Under the deck of a roof-cleaning head, a plastic water tube crosses from a filter to the far nozzle. It needs one steady point soon after it leaves the filter, or it will shake and chafe.
- The tube is 8 mm outside, 5 mm inside, and runs level 33 mm below the deck's underside.
- It leaves its fitting at x = −199 and begins to bend at x = −137. The support belongs on the straight part.
- A bought rubber grommet, 8 mm inside, holds it. The grommet snaps into a 12 mm hole in a 4 mm plate.
- At 3 bar the water pushes along the tube with about 6 N.
- The deck is 4 mm steel and is coated after all work on it is done. Wet; 150 a year.

A plate standing across the tube does all of this: the tube passes through it at right angles, and the grommet takes up the rubbing. The grommet fixes the 12 mm hole and the 4 mm thickness.

I laser-cut the tab from S235, so that it can be welded to the deck and coated with it. The hole's centre lies 33 mm below the welded edge, on the tube's line, so the tube is not bent at the support.

The weld is 48 mm long. The 6 N push on a 33 mm lever makes 0.2 N m, which is nothing for that root. Below the hole 14.5 mm of plate remain, and at least 13 mm at the sides. The lower edge slopes by 4 mm, and its two corners are rounded to 6 mm.

The part in build123d (millimetres):

```python
"""Tube tab.

x runs across the deck, y up from the brushes' axes, and z along the tube, from the brief's x = -152.
The welded edge, at the deck's underside, lies at y = 206.
"""

from build123d import *

DECK_Z = 210
PLATE = 4
LEG_R = 6
UNDER_DECK = DECK_Z - PLATE
CAP_AT = (-246, -3)
TAB_Y = (-32, 16)
TAB_LOW = 150
TAB_SLOPE = 4
GROMMET_HOLE = 12
OUTLET_DEPTH = 33
OUTLET_Z = UNDER_DECK - OUTLET_DEPTH


def outline(points, plane=Plane.XY):
    """A polygon through (u, v) or (u, v, corner radius)."""
    with BuildSketch() as sketch:
        with BuildLine():
            Polyline(*[p[:2] for p in points], close=True)
        make_face()
        for u, v, r in (p for p in points if len(p) == 3):
            fillet(sketch.vertices().sort_by_distance((u, v, 0))[0], r)
    return plane * sketch.sketch


start, end = TAB_Y
with BuildPart() as tab:
    extrude(outline([(start, UNDER_DECK), (start, TAB_LOW, LEG_R), (end, TAB_LOW + TAB_SLOPE, LEG_R), (end, UNDER_DECK)]), PLATE, dir=(0, 0, 1))
    with Locations((CAP_AT[1], OUTLET_Z)):
        Hole(GROMMET_HOLE / 2)

result = tab.part
```
